- The side cover of a machine column has a flat field of 1.2 mm steel, 320 mm wide and 767 mm high, that drums and dents easily. This part stiffens its upper end and carries the dealer's sign.
- Datum: the outer face of that field. The part's centre lies 159 mm below the field's upper edge, on its vertical centre line.
- Sign: needs a flat of 160 × 130 mm, parallel to the field.
- It may stand out by at most 50 mm, because people pass close by.
- No sharp edges; painted with the cover, and permanently joined to it.
- Two covers a robot, 400 parts a year.

A flat patch would add little stiffness, so the part is a shallow hollow box with sloping sides. Its foot, 314 × 276 mm, spans almost the whole width of the field and ties it together over that height.

It is one blank of 1.2 mm DC01, the same sheet as the cover, so the two weld and paint alike. The laser cuts a rectangle with four flaps. Each flap is bent by only 34°, which a brake does with ordinary tools; a pressed dome would need its own die.

The sides run in 63 mm and lift the face 43 mm off the cover. That leaves a flat of about 186 × 148 mm for the sign, and a gentle slope with nothing to catch a sleeve. The flaps meet at the corners in narrow seams that are welded shut, and their lower edges rest on the cover.

The part and the cover enclose about 2.3 litres. With the foot welded all round, wash water that seeps in before painting would stay there, and the trapped air could bulge the sheets when the paint is baked. So the laser also cuts a half-round opening in the foot edge of the upper and the lower flap, on the vertical centre line, and the weld is left open there. Each is 16 mm wide and reaches 8 mm up the slope. As the flap lies so flat, that leaves a gap of only 4.4 mm over the cover, which passes about as much as an 8 mm hole. With the cover hung upright, water runs out at the lowest point of the hollow, and hot air leaves through both openings. Their edges are deburred before the flaps are bent.

The part in FreeCAD (millimetres):

```python
"""Shell ear."""

import math
import FreeCAD as App
import Part
from FreeCAD import Vector

SHEET, BEND_R, SEAM = 1.2, 1.5, 0.15  # all covers
EAR_W = 314
EAR_H = 276
EAR_RUN = 63
EAR_RISE = 42
EAR_VENT_D = 16  # half-round openings in the foot edge
X = Vector(1, 0, 0)
Z = Vector(0, 0, 1)
ORIGIN = Vector(0, 0, 0)

slope = math.atan2(EAR_RISE, EAR_RUN)
foot = SHEET * math.cos(slope)
top = foot + EAR_RISE
setback = (BEND_R + SHEET) * math.tan(slope / 2)  # from the sharp outer edge to the start of the bend

# Corner seams: the inner skins of neighbouring flaps stay clear of each other
corner = math.acos(math.cos(slope) ** 2)
gap = SHEET * math.tan(corner / 2) + SEAM
gap_x = gap * math.sqrt(1 + math.cos(slope) ** 2)  # measured along the foot edge


def flap(width, height):
    """Bend and flap on the -Y side of an ear of this width and height."""
    normal = Vector(0, -math.sin(slope), math.cos(slope))
    down = Vector(0, -math.cos(slope), -math.sin(slope))
    ridge = Vector(0, EAR_RUN - height / 2, top)

    upper = ridge + down * setback
    lower = ridge + down * math.hypot(EAR_RUN, EAR_RISE)
    upper_x = width / 2 - EAR_RUN + setback * math.cos(slope) - gap_x
    lower_x = width / 2 - gap_x
    outline = [lower - X * lower_x, lower + X * lower_x, upper + X * upper_x, upper - X * upper_x]
    plate = Part.Face(Part.makePolygon(outline + outline[:1])).extrude(normal * -SHEET)

    x = width / 2 - EAR_RUN - setback
    y = EAR_RUN + setback - height / 2
    section = [Vector(-x, y, top), Vector(x, y, top), Vector(x, y, top - SHEET), Vector(-x, y, top - SHEET)]
    bend = Part.Face(Part.makePolygon(section + section[:1])).revolve(
        Vector(0, y, top - SHEET - BEND_R), X, math.degrees(slope))
    return [bend, plate]


top_w = EAR_W - 2 * (EAR_RUN + setback)
top_h = EAR_H - 2 * (EAR_RUN + setback)
part = Part.makeBox(top_w, top_h, SHEET, Vector(-top_w / 2, -top_h / 2, top - SHEET))

pieces = []
for turn, width, height in ((0, EAR_W, EAR_H), (90, EAR_H, EAR_W), (180, EAR_W, EAR_H), (270, EAR_H, EAR_W)):
    pieces += [piece.rotated(ORIGIN, Z, turn) for piece in flap(width, height)]
part = part.multiFuse(pieces).removeSplitter()

# A vent and a drain, cut square to the upper and the lower flap; the weld to the cover is left open there
vent = Part.makeCylinder(EAR_VENT_D / 2, 4 * SHEET, Vector(0, 0, -2 * SHEET))
vent.rotate(ORIGIN, Z, -90)
vent.rotate(ORIGIN, X, math.degrees(slope))
vent.translate(Vector(0, -EAR_H / 2, foot))
part = part.cut(vent).cut(vent.rotated(ORIGIN, Z, 180))

result = part
Part.show(result)
```
